Two small circuit boards sit inside the sealed carrier of a checkweigher, one at each end wall. Each needs a plate between it and the wall. Places are (x, z) in mm, x from the belts' centre line toward the column, z up from the deck's top.

- End wall: 3 mm sheet. M5 × 10 screws enter from outside, over 1 mm sealing washers, at (64, −48), (64, −66) and (110, −99).
- Board: 90 × 60, middle at (121, −54), on four M3 standoffs 80 × 50 apart. They are 12 long and press in from the wall's side.
- Free room on the wall: x 46 to 181, z −3 to −130.
- The two end walls mirror each other; one part should serve both.
- Load: the board, and the push of a hand on its plugs.
- Some condensation, 5 to 35 °C. Quantity: 600 a year.

The screws come from outside, so the plate has to hold their threads. After washer and wall, a 10 mm screw has 6 mm left. I therefore cut the plate from 6.35 mm 304: the thread is used over 6 mm, and no tip comes through. In 3 mm sheet half of that thread would be lost, and the tips would stick out beside the electronics.

The outline is 114 × 88 mm with 4 mm corners. It reaches 19 mm past the board at one end and 23 mm below it, so that all three M5 threads lie clear of it, the nearest by 9.5 mm. Three screws that aren't in line hold the plate flat to the wall.

Four 4.2 mm holes take the standoffs. These must be the hardened stainless kind made for pressing into stainless sheet: ordinary ones of 304 are no harder than the plate, and wouldn't hold in it. These use 6.35 mm of their 12 mm in the plate and hold the board 5.6 mm off it.

The plate is flat and every hole goes right through, so it can be turned over for the other wall. Stainless needs no coating against condensation.

The model, in OpenSCAD:

```openscad
// Board plate. Carries a board inside either end wall

$fn = 96;

SIDES = [1, -1];
PLATE = 6.35;
SMALL_BOARD = [90, 60];
STANDOFF_D = 4.2;
SHELF_SCREWS = [[64, -48], [64, -66], [110, -99]];
SHELF = [114, 88];
SHELF_AT = [114, -63];
SMALL_BOARD_AT = [121, -54];

// A rectangle with round corners.
module panel(size, radius, centre = [0, 0]) {
    translate(centre)
        offset(r = radius)
            square([size[0] - 2 * radius, size[1] - 2 * radius], center = true);
}

module drill(points, diameter) {
    for (point = points)
        translate(point)
            circle(d = diameter);
}

// One in each corner.
function board_holes(size, centre = [0, 0]) =
    [for (u = SIDES, v = SIDES) centre + [u * (size[0] / 2 - 5), v * (size[1] / 2 - 5)]];

module plate() {
    rotate([90, 0, 0])
        linear_extrude(height = PLATE, center = true)
            difference() {
                panel(SHELF, 4, SHELF_AT);
                drill(SHELF_SCREWS, 5);
                drill(board_holes(SMALL_BOARD, SMALL_BOARD_AT), STANDOFF_D);
            }
}

plate();
```
